To vent a vacuum oven gently, the user turns a needle valve's stem through six turns with two or three fingers. This part is the handwheel. Distances count inward from the stem's outer end, with the valve shut.

- Stem: 5 mm diameter, with a flat 0.5 mm deep from 6.3 to 12.7 mm.
- Gland nut: its outer face is at 17 mm, 15 mm across flats. The wheel must never touch it. Opening moves the wheel 6 mm further away.
- Torque: about 0.4 N·m to shut the valve, an estimate to be tested.
- It must not slip on the stem, but must come off with a small key when the packing is renewed.
- The stem's end must not stand out where fingers turn.
- It should be easy to see against a light cabinet.
- Dry indoor air, about 60 °C (to be tested).
- Make 800 a year.

Fingers need a rim they can grip, and the nut behind it needs room. I therefore put a 30 mm rim, 6 mm thick, on a narrower hub. On that diameter 0.4 N·m takes 0.4 / 0.030 = 13 N from each of two fingers. Eight flutes, 1.5 mm deep, stop them slipping.

The wheel is 14 mm long. Its front stands 1 mm beyond the stem, which keeps the stem's end sunk in the bore, and its hub stops 4 mm short of the gland nut. The rim's back is 12 mm from the nut, so fingertips fit behind it.

The bore is 5.1 mm, a close sliding fit. An M3 thread in the hub, 3.5 mm from its end, meets the middle of the stem's flat. The 13 mm hub gives that thread 3.9 mm of length, enough, with the flat's depth, to sink a 4 mm set screw.

Aluminium 6061 is light and turns well. The flutes are milled, and red powder coat makes the wheel easy to see. Bore and thread must be plugged while it is coated: a coat of 0.08 mm on the bore's wall would narrow it to 5.1 - 2 × 0.08 = 4.94 mm, too small for the stem.

The model, in OpenSCAD:

```openscad
// Valve wheel. Origin: the middle of the hub's end that faces the gland nut, 13 mm in from the stem's outer end; z runs outward.

$fn = 96;

EDGE = 0.5;
STEM_HOLE = 5.1;
WHEEL_D = 30;
WHEEL_T = 6;
WHEEL_EDGE = 1.2;
WHEEL_HUB_D = 13;
WHEEL_BLEND = 2;
WHEEL_L = 14;
WHEEL_SCREW_H = 3.5;
WHEEL_FLUTES = 8;
WHEEL_FLUTE_D = 8;
WHEEL_FLUTE = 1.5;
WHEEL_FLUTE_X = (WHEEL_D + WHEEL_FLUTE_D) / 2 - WHEEL_FLUTE;
eps = 0.01;

// Radii and heights of a round piece's end, from its face at that height upward (1) or downward (-1).
function chamfered_end(d, height, way, edge = EDGE) =
    [[d / 2 - edge, height], [d / 2, height + way * edge]];

WHEEL_BACK = concat(
    chamfered_end(WHEEL_HUB_D, 0, 1),
    [[WHEEL_HUB_D / 2, WHEEL_L - WHEEL_T - WHEEL_BLEND],
     [WHEEL_HUB_D / 2 + 2 * WHEEL_BLEND, WHEEL_L - WHEEL_T]],
    chamfered_end(WHEEL_D, WHEEL_L - WHEEL_T, 1, WHEEL_EDGE)
);
WHEEL_FRONT = chamfered_end(WHEEL_D, WHEEL_L, -1, WHEEL_EDGE);

module through_hole(d) {
    translate([0, 0, -eps])
        cylinder(d = d, h = WHEEL_L + 2 * eps);
}

module wheel() {
    difference() {
        rotate_extrude()
            polygon(concat([[0, 0]], WHEEL_BACK, [WHEEL_FRONT[1], WHEEL_FRONT[0], [0, WHEEL_L]]));

        for (i = [0 : WHEEL_FLUTES - 1])
            rotate([0, 0, i * 360 / WHEEL_FLUTES])
                translate([WHEEL_FLUTE_X, 0, 0])
                    through_hole(WHEEL_FLUTE_D);

        through_hole(STEM_HOLE);

        translate([0, 0, WHEEL_SCREW_H])
            rotate([90, 0, 0])
                cylinder(r = 1.5, h = WHEEL_HUB_D);  // M3
    }
}

wheel();
```
